A steel-framed rack of up to 500 kg stands on a flat, round aluminium plate and must not slip on it, whether the robot brakes at 0.9 m/s² or the plate turns under it with 280 N m. Please design the layer in between.

The plate is 600 across with a 188 opening in the middle, through which a camera looks up. Six countersunk M8 screws, with heads of 18 mm, lie flush in its top on a circle of 236. Fitters take them out whenever they open the robot, and the layer should stay where it is when they do. It may add up to 5 mm of height. Dry indoor use, with dust and many thousands of racks set on and off. One per robot, 300 a year.

Turning asks for more grip than braking. Spread over the whole face, 4.9 kN acts at a mean radius of about 214 mm, so 280 N m needs a friction of 280 / (4,905 x 0.214) = 0.27. Braking needs only 0.09. Dry rubber on painted steel should give more than either.

I choose 3 mm sheet. It evens out small weld beads under the rack and leaves 2 of the allowed height. The pressure over the full face is only 0.02 MPa.

The outside is 598, so the edge stays 1 mm inside the plate's and does not catch or peel. The opening is 189, just behind the plate's own edge. Six holes of 22 clear the 18 mm heads, so the screws come out without disturbing the bond.

All of it is flat outline and round holes. One steel-rule die cuts it in a stroke, and costs little at 300 a year.

The model, in CadQuery:

```python
"""Pad."""

import cadquery as cq

DISC_D = 600
PAD_T = 3
DISC_OPENING = 188
DISC_PCD = 236

PAD_D = DISC_D - 2

result = (
    cq.Workplane("XY")
    .circle(PAD_D / 2)
    .circle((DISC_OPENING + 1) / 2)
    .extrude(PAD_T)
    # to hoist the robot, two opposite ones give way to long M8 eye bolts
    .faces(">Z")
    .workplane(origin=(0, 0, PAD_T))
    .polarArray(DISC_PCD / 2, 0, 360, 6)
    .hole(22)
)
```
